- Sits against the underside of a rover's 1.5 mm roof sheet and supports what goes through it.
- Datum: the sheet's underside, x from the middle line, y from the rover's middle.
- The roof has an oval opening 92 mm wide, from y −112 to 9. A 1.5 mm hatch of that shape must lie flush in it.
- A 49 mm lidar head passes through at (0, −105).
- M3 screws for the hatch's holding tabs come from above at (±51, −53).
- A camera gimbal of about 0.2 kg hangs on four 8 mm rubber mounts with M3 studs at (±51, −33) and (±51, 3). Their tops lie 8.5 mm below the datum.
- The lidar's bracket (unit 0.11 kg) is pulled up by M3 screws through the roof at (±50, −99), to 5.5 mm below the datum.
- 100 a year.

The piece combines a ledge with eight bosses of two lengths. Printed in PA12 powder it is one part without tooling, and it is bonded to the roof, so it needs no screws of its own.

It is a 3 mm plate, 116 by 151 mm. Its opening follows the hatch's outline 3 mm further in, and that rim is the ledge. As the ledge is level with the sheet's underside, a hatch of the same thickness ends flush. Round the lidar the opening is 51 mm across, with 6.5 mm of plate left in front to close the frame.

Six bosses of 9 mm reach down 8.5 mm, to the level of the rubber mounts. Their 4 mm bores take M3 heat-set inserts, from above for the hatch tabs and from below for the mounts. The two lidar bosses are 11 mm across and 5.5 mm long, with plain 3.4 mm holes, because the bracket holds the nuts.

The part in build123d (millimetres):

```python
"""Sensor carrier, where it sits in the rover: z is measured from the ground, and the roof sheet's underside lies at z = 283.5."""

from build123d import *

thin = 1.5
clear = {2: 2.4, 3: 3.4, 4: 4.5, 5: 5.5}  # clearance holes
wall = 3  # of printed pieces
roof = 285
carrier_w, carrier_y = 116, (-137, 14)
hatch_y, hatch_w, hatch_radii, hatch_front, ledge = -60, 92, (95, 36), -112, 3  # an oval: the radii of its sides and its end
tab_at = (51, -53)
lidar_y = -105
lidar_d = 49
lidar_screw = (50, -99)  # button heads, as the sheet is too thin to countersink
lidar_boss_z = 278
pan_y = -15
foot_z = 264
foot_t = 3
damper_h = 8
damper_at = (51, 18)
FLIP = Rot(180, 0, 0)


def rise(z):
    return Pos(0, 0, z)


def corners(w, h):
    return [Pos(x * w / 2, y * h / 2, 0) for x in (-1, 1) for y in (-1, 1)]


def each(places, *within):
    """Every one of within, at every one of places."""
    return [place * inner for place in places for inner in within]


def rods(places, diameter, length):
    """Cylinders that reach from each place along its -z: bosses, or the tools for holes."""
    rod = Solid.make_cylinder(diameter / 2, length, Plane.XY.offset(-length))
    return [rod.moved(place) for place in places]


TABS = [Pos(s * tab_at[0], tab_at[1], roof) * Rot(0, 0, 90 - 90 * s) for s in (1, -1)]
LIDAR_BOLTS = [Pos(s * lidar_screw[0], lidar_screw[1], roof) for s in (1, -1)]
FOOT = Pos(0, pan_y, foot_z)
DAMPERS = each([FOOT * rise(foot_t + damper_h)], *(corner * FLIP for corner in corners(2 * damper_at[0], 2 * damper_at[1])))


def hatch_outline(grow):
    side, end = hatch_radii
    with BuildSketch() as outline:
        for s, mode in ((1, Mode.ADD), (-1, Mode.INTERSECT)):
            with Locations((s * (side - hatch_w / 2), hatch_y)):
                Circle(side + grow, mode=mode)
        fillet(outline.vertices().sort_by(Axis.Y)[-1], end + grow)
        with Locations((0, hatch_front - grow)):
            Rectangle(hatch_w, hatch_w, align=(Align.CENTER, Align.MAX), mode=Mode.SUBTRACT)
    return outline.sketch


top = roof - thin
with BuildPart() as carrier:
    with BuildSketch(Plane.XY.offset(top)):
        with Locations((0, sum(carrier_y) / 2)):
            RectangleRounded(carrier_w, carrier_y[1] - carrier_y[0], 7)
        add(hatch_outline(-ledge), mode=Mode.SUBTRACT)
        with Locations((0, lidar_y)):
            Circle(lidar_d / 2 + 1, mode=Mode.SUBTRACT)
    extrude(amount=-wall)
    add(rods([Pos(p.position.X, p.position.Y, top) for p in TABS + DAMPERS], 9, top - DAMPERS[0].position.Z) + rods(each(LIDAR_BOLTS, rise(-thin)), 11, top - lidar_boss_z))
    add(rods(each(TABS, rise(-thin)) + DAMPERS, 4, 7.5) + rods(LIDAR_BOLTS, clear[3], roof - lidar_boss_z), mode=Mode.SUBTRACT)

result = carrier.part
```
